The wire feeder on a robot's arm needs a case body: floor, far side, roof and the frame of a door. Two flat end plates and the door are separate. Datum: lower front corner at the door, in the middle of the sheet's thickness, with x forward, y across and z up (mm).

- Contents: a drive 236 long, 84 wide and 130 high, along the far side. M5 screws come up through the floor at x = −56 and −130, y = 142 and 166.
- Carrier below: M4 screws at x = −46 and −156, y = 35 and 92.
- Door: 292 × 177, on four M4 screws at x = −30 and −270, z = 14 and 169.
- Gas valve: M12 neck through the roof at x = −28, y = 80; it hangs 62 deep.
- Speed control: M12 neck through the far side at x = −36, z = 20.
- Roof: two spare M4 screws on the slope toward the far side, at x = −16 and −60, 14 down from its upper bend.
- Light, since it rides on the arm. 300 a year.

Weight on the arm counts, so I fold the body from one piece of 2 mm 5052-H32, an aluminium that bends and welds well. Six bends make floor, far side, a roof with two slopes, and a 22 mm lip at the foot and at the head of the door opening. The body is 300 mm long and about 184 wide, which leaves 5 mm beside the drive. The roof at 204 mm gives the valve its depth.

Bending starts at the two lips and works inward, so the press can still reach each line. The end plates are then welded on, which closes the section and stiffens it.

Two millimetres are too thin for M4 threads. The door and carrier screws therefore get 5.4 mm holes for self-clinching nuts, as do two places on the sloping roof. The drive's screws and the two M12 necks pass through plain holes. Powder coating follows welding.

CAD program (build123d, mm):

```python
"""Feeder shell."""

from typing import NamedTuple
from build123d import *

class Flat(NamedTuple):
    """A faced pad, w by h with corners r; a spigot of that diameter is left standing."""
    face: Plane
    w: float
    h: float
    r: float
    spigot: float = 0


class Bore(NamedTuple):
    """Steps (diameter, depth from the face, FIT or FREE), the widest first. A fit has a lead-in."""
    face: Plane
    steps: list


class Pocket(NamedTuple):
    face: Plane
    w: float
    h: float
    r: float
    depth: float


class Groove(NamedTuple):
    """An O-ring's groove in a face: its centre line is a circle, a slot with that much between its centres, or a square with those corners."""
    face: Plane
    d: float
    straight: float = 0
    corner: float = 0


class Holes(NamedTuple):
    """kind: drilled, reamed, tapped (blind) or tapped through. seat: a counterbore (diameter, height) above the face."""
    face: Plane
    spots: list
    d: float
    depth: float
    kind: str = "drilled"
    seat: tuple = ()
    pitch: float = 0  # of a fine thread


CENTRE = [(0, 0)]
WAYS = {"+X": (1, 0, 0), "-X": (-1, 0, 0), "+Y": (0, 1, 0), "-Y": (0, -1, 0), "+Z": (0, 0, 1), "-Z": (0, 0, -1)}


def facing(way, x=0, y=0, z=0):
    return Plane((x, y, z), x_dir=WAYS["+Y" if "X" in way else "+X"], z_dir=WAYS[way])


STOCK = 3
LEAD_IN = 0.5
PITCH = {3: 0.5, 4: 0.7, 5: 0.8, 6: 1, 8: 1.25, 10: 1.5, 12: 1.75, 16: 2, 20: 2.5, 24: 3}
CLEAR = {3: 3.4, 4: 4.5, 5: 5.5, 6: 6.6, 8: 9, 10: 11, 12: 13.5, 24: 26}
CLINCH_HOLE = 5.4
PANEL_THREAD = 12
GROOVE_W = 2.5
GROOVE_H = 1.6
FEEDER_L = 300
FEEDER_T = 2
FEEDER_PATH = [(0, 22), (0, 0), (182, 0), (182, 158), (131, 204), (43, 204), (0, 183), (0, 161)]
DOOR_SPOTS = [(x, z) for x in (-30, -FEEDER_L + 30) for z in (14, 169)]
VALVE_AT = (-28, 80)
SPEED_FACE = facing("+Y", -36, FEEDER_PATH[2][0] + FEEDER_T / 2, 20)
FLOOR_NUTS = [(x, y) for x in (-46, -156) for y in (35, 92)]
DRIVE_SCREWS = [(x, y) for x in (-56, -130) for y in (142, 166)]
FLOOR_FACE, DOOR_FACE, ROOF_FACE = facing("+Z", z=FEEDER_T / 2), facing("-Y", y=-FEEDER_T / 2), facing("+Z", z=FEEDER_PATH[4][1] + FEEDER_T / 2)
SLOPE = Vector(0, *FEEDER_PATH[3]) - Vector(0, *FEEDER_PATH[4])
SLOPE_FACE = Plane((0, *FEEDER_PATH[4]), (1, 0, 0), Vector(1, 0, 0).cross(SLOPE)).offset(FEEDER_T / 2)
SHELL_CUTS = {
    "floor nuts": Holes(FLOOR_FACE, FLOOR_NUTS, CLINCH_HOLE, FEEDER_T),
    "drive screws": Holes(FLOOR_FACE, DRIVE_SCREWS, CLEAR[5], FEEDER_T),
    "door nuts": Holes(DOOR_FACE, DOOR_SPOTS, CLINCH_HOLE, FEEDER_T),
    "roof nuts": Holes(SLOPE_FACE, [(-16, 14), (-60, 14)], CLINCH_HOLE, FEEDER_T),
    "gas valve": Holes(ROOF_FACE, [VALVE_AT], PANEL_THREAD + 0.5, FEEDER_T),
    "speed knob": Holes(SPEED_FACE, CENTRE, PANEL_THREAD + 0.5, FEEDER_T),
}


def outline(points, on=Plane.XY):
    """A closed outline through points (x, y) or (x, y, corner radius)."""
    with BuildSketch(on, mode=Mode.PRIVATE) as sketch:
        Polygon(*[p[:2] for p in points], align=None)
        for x, y, radius in (p for p in points if len(p) == 3):
            fillet(sketch.vertices().sort_by_distance((x, y, 0))[0], radius)
    return sketch.sketch


def rounded(w, h, r, on=Plane.XY):
    """A rectangle with round corners; a slot or circle where they meet."""
    with BuildSketch(on, mode=Mode.PRIVATE) as sketch:
        if 2 * r >= max(w, h):
            Circle(r)
        elif 2 * r >= min(w, h):
            SlotOverall(max(w, h), min(w, h), rotation=0 if w > h else 90)
        else:
            RectangleRounded(w, h, r)
    return sketch.sketch


def turned(profile, on=Plane.XY, mode=Mode.ADD):
    """Revolves a profile of (radius, height) about the z axis of a plane."""
    return revolve(outline(profile, Plane(on.origin, on.x_dir, -on.y_dir)), Axis(on.origin, on.z_dir), mode=mode)


def rods(d, start, end, on=Plane.XY, spots=CENTRE, mode=Mode.ADD):
    """Cylinders along the z axis of a plane."""
    with BuildSketch(on.offset(start), mode=Mode.PRIVATE) as sketch:
        with Locations(*spots):
            Circle(d / 2)
    extrude(sketch.sketch, end - start, dir=on.z_dir, mode=mode)


def bored(d, start, end, on=Plane.XY, spots=CENTRE):
    rods(d, start, end, on, spots, Mode.SUBTRACT)


def drill_depth(holes):
    """How far the drill's full diameter goes."""
    return holes.depth + {"tapped": 3 * PITCH.get(holes.d, 0), "reamed": 1}.get(holes.kind, 0)


def groove_outline(groove, wider=0):
    d = groove.d + wider
    return rounded(d, d + groove.straight, (groove.corner or groove.d / 2) + wider / 2, groove.face)


def machine(cuts):
    """Cuts the machined features into the part that is being built."""
    for cut in cuts.values():
        if isinstance(cut, Flat) and cut.spigot:
            r = cut.spigot / 2
            turned([(r, 0), (cut.r + 1, 0), (cut.r + 1, STOCK + 1), (r - LEAD_IN - 1, STOCK + 1), (r, STOCK - LEAD_IN)], cut.face, Mode.SUBTRACT)
        elif isinstance(cut, Flat):
            extrude(rounded(cut.w + 2, cut.h + 2, cut.r + 1, cut.face), STOCK + 1, dir=cut.face.z_dir, mode=Mode.SUBTRACT)
        elif isinstance(cut, Pocket):
            extrude(rounded(cut.w, cut.h, cut.r, cut.face), cut.depth, dir=-cut.face.z_dir, mode=Mode.SUBTRACT)
        elif isinstance(cut, Groove):
            extrude(groove_outline(cut, GROOVE_W) - groove_outline(cut, -GROOVE_W), GROOVE_H, dir=-cut.face.z_dir, mode=Mode.SUBTRACT)
        elif isinstance(cut, Bore):
            profile, top = [(0, 0)], 0
            for d, depth, fit in cut.steps:
                profile += [(d / 2 + LEAD_IN, -top), (d / 2, -top - LEAD_IN)] if fit else [(d / 2, -top)]
                profile, top = profile + [(d / 2, -depth)], depth
            turned(profile + [(0, -top)], cut.face, Mode.SUBTRACT)
        else:
            if cut.seat:
                bored(cut.seat[0], 0, cut.seat[1], cut.face, cut.spots)
            bored(cut.d, -cut.depth, 0, cut.face, cut.spots)
            if cut.kind == "tapped":
                bored(cut.d - PITCH[cut.d], -drill_depth(cut), 0, cut.face, cut.spots)
            if cut.kind == "reamed":
                bored(cut.d - 0.2, -drill_depth(cut), 0, cut.face, cut.spots)


def sheet_sides(path, t):
    """The two sides of a sheet that is folded along a centre line, with an inner radius of t."""
    points = [Vector(p) for p in path]
    ways = [(b - a).normalized() for a, b in zip(points, points[1:])]
    sides = ([], [])
    for point, before, after in zip(points, [ways[0], *ways], [*ways, ways[-1]]):
        mitre = Vector(0, 0, 1).cross(before + after) * (t / 2 / (1 + before.dot(after)))
        turn = before.cross(after).Z
        for side, sign in zip(sides, (1, -1)):
            p = point + mitre * sign
            side.append((p.X, p.Y) if abs(turn) < 1e-6 else (p.X, p.Y, t if turn * sign > 0 else 2 * t))
    return sides


def folded(path, t, start, end):
    left, right = sheet_sides(path, t)
    extrude(outline(right + left[::-1], facing("+X", start)), end - start, dir=(1, 0, 0))


with BuildPart() as part:
    folded(FEEDER_PATH, FEEDER_T, -FEEDER_L, 0)
    machine(SHELL_CUTS)

result = part.part
```
